Beside the right leg of a treadmill's harness arch, a hollow sheet-metal wing hides one of the machine's levelling feet. Close the wing's sloping rear so that a fitter can still open it.

Datum: the floor under the leg's front, on the machine's middle line; x to the rear, y to the right, z up. The opening's plane is level across, starts at x = 74, z = 300, and falls to the rear at 53°. Along it lie:
- a steel rib's edge, 8 wide, centred on y = 340, from x = 90 to 215; it may be tapped;
- the wing's straight outer edge, from y = 362 at the top to 570 at x = 236.

The leg's rear face is at x = 80, and a panel at y = 322. The foot stands at x = 175, y = 435, and is turned from above. A platform slides past at x = 245. Shoes knock here, but nobody stands on it. One per machine, 60 a year.

The opening is flat, so the lid is a flat piece of 3 mm aluminium 5052, laser-cut and powder coated. Its shape follows the edges around it: 255 long down the slope, 45 wide at the top and 242 at the foot. The outer edge lies on the wing's, and the inner one, at y = 326, keeps 4 from the panel.

Two countersunk M4 screws hold it to the rib, 40 and 95 down the slope from the opening's top. With those out, the whole lid lifts off and the foot is open from above.

The lower end stops at x = 234. With the sheet's thickness it reaches 236, which leaves over 8 to the passing platform. Flush screw heads keep shoes and laces from catching.

CAD program (FreeCAD, mm):

```python
"""Right wing lid."""

import math

import FreeCAD as App
import Part
from FreeCAD import Vector


def sin(angle):
    return math.sin(math.radians(angle))


def cos(angle):
    return math.cos(math.radians(angle))


def tan(angle):
    return math.tan(math.radians(angle))


SUNK_HOLE, SUNK_HEAD = 4.8, 8.96  # for ISO 10642 M4
COVER_T = 3
LEG = (80, 40, 6, 8)
LEG_Y = 340
LEG_OUT = LEG_Y + LEG[1] / 2
WING_T = 3
WING_X = 8
WING_SLOPE = 46
WING_RUN = 208
WING_W = 66
WING_TOE = 20
LID_FROM = 81
LID_TO = 234
LID_Y = 326
LID_SCREWS = (40, 95)
LID_SLOPE = math.degrees(math.atan2(WING_RUN * tan(WING_SLOPE), WING_RUN + WING_TOE - WING_W))


def countersunk(position, t, hole=SUNK_HOLE, head=SUNK_HEAD):
    down = Vector(0, 0, -1)
    shank = Part.makeCylinder(hole / 2, t + 1, position, down)
    sink = Part.makeCone(head / 2, 0, head / 2, position, down)  # 90 degrees
    return shank.fuse(sink)


WING_Y = LEG_OUT + WING_T * sin(WING_SLOPE)  # where its top face starts, so that the sheet's lower edge meets the leg
WEB_RUN = Vector(WING_RUN + WING_TOE - WING_W, WING_RUN, 0)


def make_right_wing_lid():
    """Drawn flat: x runs down the slope from the opening's top, y from the machine's middle line, and the underside, z = 0, lies on the opening's plane.

    Its outer edge lies on the wing's.
    """
    top, foot = ((x - WING_X - WING_W) / WEB_RUN.x for x in (LID_FROM, LID_TO))
    length = WEB_RUN.x / cos(LID_SLOPE)
    corners = [
        Vector(top * length, LID_Y, 0),
        Vector(foot * length, LID_Y, 0),
        Vector(foot * length, WING_Y + foot * WING_RUN, 0),
        Vector(top * length, WING_Y + top * WING_RUN, 0),
    ]
    lid = Part.Face(Part.makePolygon(corners + corners[:1])).extrude(Vector(0, 0, COVER_T))
    for s in LID_SCREWS:
        lid = lid.cut(countersunk(Vector(s, LEG_Y, COVER_T), COVER_T))
    return lid


result = make_right_wing_lid()
Part.show(result)
```
